Closing the back of a furnace base, this panel fits a six-sided housing 300 mm wide at mid-height, 244 mm at top and bottom and 100 mm high, with 2.7 mm outside corner radii, and lets out the warm air that enters through the base's floor. Measured from the panel's centre, with x to the right as seen from the front, a heat sink giving off 9 W stands inside at x = −50 on two M4 screws 68 mm apart, with upright air channels 7 mm wide at 10 mm pitch centred on it. The panel also holds an IEC 60320 C14 inlet (cut-out 27.5 × 32 mm, M3 screws 40 mm apart), whose wires run forward along the right wall, and an M4 earth stud near x = 15, where the chamber's earth wire comes down; 3,000 a year are used indoors, and fingers must not reach inside.

Flat 1.2 mm DC01 steel, laser cut, takes all these openings in one setting.

Five upright slots, 4 × 56 mm at 10 mm pitch, stand exactly behind the heat sink's five air channels, so its warm air leaves straight out. Three more at x = 100 to 120 mm vent the right side. Together they open about 1,760 mm², and 4 mm is too narrow for a finger.

The inlet sits at x = 65 mm, 10 mm below the middle, on the side where its wires run. Its screws need threads that this sheet is too thin to hold, so two 4.2 mm holes take M3 clinch nuts.

The heat sink's screws pass through 4.5 mm holes at x = −84 and −16 mm. The earth stud has its own 4.5 mm hole at x = 18 mm, close to the chamber's wire.

CAD program (FreeCAD, mm):

```python
"""Rear panel."""

import FreeCAD as App
import Part
from FreeCAD import Vector

T, BEND_R = 1.2, 1.5  # thickness and inside radius
CLEAR = {3: 3.4, 4: 4.5, 6: 6.6}
CLINCH = {3: (4.2, 6.3, 1.5), 4: (5.4, 7.9, 2), 6: (8.7, 11, 4)}  # hole, body, height
BASE_W = 300
BASE_FLAT = 244
BASE_H = 100
VENT_W, VENT_L, VENT_PITCH = 4, 56, 10
INLET_AT, INLET_CUT, INLET_PITCH = (65, -10), (27.5, 32), 40  # IEC 60320 C14
STUD_AT = (18, 0)  # earth stud
SINK_X = -50
SINK_PITCH = 68
REAR_VENTS = ((SINK_X, 5), (110, 3))  # middle and number of slots


def pair(pitch, at=(0, 0)):
    return [(at[0] - pitch / 2, at[1]), (at[0] + pitch / 2, at[1])]


def holes(d, places):
    return [Part.makeCylinder(d / 2, T, Vector(x, y, 0)) for x, y in places]


def round_corners(plate, radius):
    upright = [e for e in plate.Edges if e.BoundBox.ZLength > T / 2]
    return plate.makeFillet(radius, upright)


def base_plate():
    half = [(BASE_FLAT / 2, -BASE_H / 2), (BASE_W / 2, 0), (BASE_FLAT / 2, BASE_H / 2)]
    points = [Vector(x, y, 0) for x, y in half + [(-x, -y) for x, y in half]]
    outline = Part.Face(Part.makePolygon(points + points[:1]))
    return round_corners(outline.extrude(Vector(0, 0, T)), BEND_R + T)


def inlet():
    w, h = INLET_CUT
    corner = Vector(INLET_AT[0] - w / 2, INLET_AT[1] - h / 2, 0)
    return round_corners(Part.makeBox(w, h, T, corner), 2)


def vent(x):
    r = VENT_W / 2
    y = VENT_L / 2 - r
    a, b = Vector(x + r, -y, 0), Vector(x + r, y, 0)
    c, d = Vector(x - r, y, 0), Vector(x - r, -y, 0)
    wire = Part.Wire([
        Part.LineSegment(a, b).toShape(),
        Part.Arc(b, Vector(x, y + r, 0), c).toShape(),
        Part.LineSegment(c, d).toShape(),
        Part.Arc(d, Vector(x, -y - r, 0), a).toShape(),
    ])
    return Part.Face(wire).extrude(Vector(0, 0, T))


cuts = [inlet()]
for x, count in REAR_VENTS:
    cuts += [vent(x + (i - (count - 1) / 2) * VENT_PITCH) for i in range(count)]
cuts += holes(CLINCH[3][0], pair(INLET_PITCH, INLET_AT))
cuts += holes(CLEAR[4], [*pair(SINK_PITCH, (SINK_X, 0)), STUD_AT])

result = base_plate().cut(cuts)
Part.show(result)
```
